A cast connector box on a robot's base is closed by a 6 mm steel plate full of sockets, and the joint must keep out dust and hosed water (IP65). Measure from the middle of the four cover screws.

The screws are M6 at (±188, ±102.5) mm. On each sits a spacer sleeve, 10 mm outside and 4 mm high, which sets the gap between box and plate. The plate reaches 203 mm to each side, 116.5 up and 117.5 down. The box's rim is about 10 mm wide; its inner edge lies 193 mm from the middle at the sides and 107.5 above and below. At each corner a solid square post surrounds the screw, its inner edges at 177 and 91.5 mm. The plate comes off whenever a socket is replaced. 150 a year.

Only four screws hold the plate, and they stand up to 376 mm apart, so the seal has to close under little force or the plate will bow between them. Closed-cell foam does that and lets no water through its body.

The sleeves fix the gap at 4 mm. I take 6 mm foam, which is squeezed by a third and can follow an unmachined cast rim.

It is one closed frame with no joint to leak. The outside follows the plate. The inside lies at 190 and 104.5 mm, about 3 mm inward of the rim, so the rim stays covered if the frame is laid a little off. At the corners it widens over the posts, where holes of 10.4 mm fit round the sleeves and hold it in place. A laser cuts it from sheet, with no die to pay for.

The part in CadQuery (millimetres):

```python
"""Plate gasket: y points up, the middle of the four cover screws lies at (0, -250.5), and the foam rises from z = 0."""

import cadquery as cq


def corners(x, y, centre=(0, 0)):
    return [(centre[0] + a * x, centre[1] + b * y) for a, b in ((1, 1), (-1, 1), (-1, -1), (1, -1))]


HOUSING_HALF = 200
HOUSING_TOP = -136
HOUSING_BOTTOM = -365
HOUSING_WALL = 10
HOUSING_MIDDLE, HOUSING_HEIGHT = (HOUSING_TOP + HOUSING_BOTTOM) / 2, HOUSING_TOP - HOUSING_BOTTOM
HOUSING_RIM_SPOTS = corners(HOUSING_HALF - 12, HOUSING_HEIGHT / 2 - 12, (0, HOUSING_MIDDLE))
GASKET_THICK, GASKET_STOP = 6, (6.4, 10, 4)  # a spacer on each screw stops the cover when the foam is squeezed by a third
HOUSING_POST = 28


def tray_room(wall, posts, post, height):
    """The inside of a box, with a screw post in each corner."""
    screw_posts = cq.Workplane("XY").pushPoints(posts).rect(post, post).extrude(height)
    return (
        cq.Workplane("XY", origin=(0, HOUSING_MIDDLE, 0))
        .rect(2 * (HOUSING_HALF - wall), HOUSING_HEIGHT - 2 * wall)
        .extrude(height)
        .cut(screw_posts)
        .edges("|Z")
        .fillet(5)
    )


plate = (
    cq.Workplane("XY", origin=(-HOUSING_HALF - 3, HOUSING_BOTTOM - 3, 0))
    .box(2 * (HOUSING_HALF + 3), HOUSING_HEIGHT + 5, GASKET_THICK, centered=False)
    .edges("|Z")
    .fillet(17)
)
stops = cq.Workplane("XY").pushPoints(HOUSING_RIM_SPOTS).circle(GASKET_STOP[1] / 2 + 0.2).extrude(GASKET_THICK)

result = plate.cut(tray_room(HOUSING_WALL, HOUSING_RIM_SPOTS, HOUSING_POST, GASKET_THICK)).cut(stops)
```
